Guests take drinks from a moving robot's tray. The cups stand in shallow seats on a lower tray, which bears their weight; something above it has to keep them from toppling.

From the tray's centre, x sideways and y rearward:

- Cup seats at x -84, 0 and 84, in rows at y -38 and 47. Cups are 65 mm across at the foot and 72 mm at 55 mm up.
- Four round spacers, 15 mm across with an M4 thread on top, at x ±120, y -78 and 87. Their tops are 50 mm above the tray.
- The lower tray is 280 x 220 mm with rounded corners, and nothing should stick out past it.
- Side load when braking: 10 N from all six cups.
- Hands, sleeves, sticky drinks, daily wiping.
- 2,000 plates a year.

The plate only steadies the cups, with 10 N in all, so a flat sheet does. I take white ABS, 5 mm thick, cut on a router. A laser would melt and brown the edges, and ABS gives off poisonous fumes under it, hydrogen cyanide among them. A mould would bring nothing that a flat part needs.

Six openings of 76 mm lie over the seats. They leave 2 mm round a 72 mm cup, enough to lift it out without a snag and too little to let it lean far. Between openings 8 mm of sheet remain sideways and 9 mm front to back.

The outline matches the tray's 280 x 220 mm, with corners of 22 mm. A router rounds the outer rim to 2 mm from both sides, because hands and sleeves brush it.

Four countersunk M4 screws go into the spacers. Their heads lie flush, so a cloth doesn't catch on them. The 5 mm sheet takes the full countersink, 9 mm across, with material left beneath.

The part in build123d (millimetres):

```python
"""Cup plate. The origin lies level with its underside, 84 mm in front of the tray's centre."""

from build123d import *

SIDES = (1, -1)  # left, right; the front is -y


def pair(*spots):
    """Each spot, and its mirror image on the right."""
    return [(side * x, *rest) for x, *rest in spots for side in SIDES]


CLEAR = {3: 3.4, 4: 4.5, 5: 5.5, 6: 6.6}  # ISO 273, medium
SINK_D = {3: 6.8, 4: 9}  # for ISO 10642 heads
TRAY = (280, 220, 12)
TRAY_Y = 84
TRAY_R = 18
SPACERS = pair((120, 6), (120, 171))
CUP_PLATE_T, CUP_PLATE_R, CUP_PLATE_EDGE, CUP_D = 5, TRAY_R + 4, 2, 76
CUPS = [(x, y) for x in (-84, 0, 84) for y in (46, 131)]


def standing(spots, z):
    return [Pos(x, y, z) for x, y in spots]


def holes(*patterns):
    """A sketch of holes; each pattern is (spots, diameter)."""
    with BuildSketch() as sketch:
        for spots, d in patterns:
            with Locations(spots):
                Circle(d / 2)
    return sketch.sketch


edged = True

with BuildPart() as plate:
    with BuildSketch():
        with Locations((0, TRAY_Y)):
            RectangleRounded(TRAY[0], TRAY[1], CUP_PLATE_R)
    extrude(amount=CUP_PLATE_T)
    if edged:
        fillet(plate.edges().filter_by(Plane.XY), CUP_PLATE_EDGE)
    extrude(holes((CUPS, CUP_D)), CUP_PLATE_T, mode=Mode.SUBTRACT)
    with Locations(standing(SPACERS, CUP_PLATE_T)):
        CounterSinkHole(CLEAR[4] / 2, SINK_D[4] / 2, counter_sink_angle=90)

result = plate.part
```
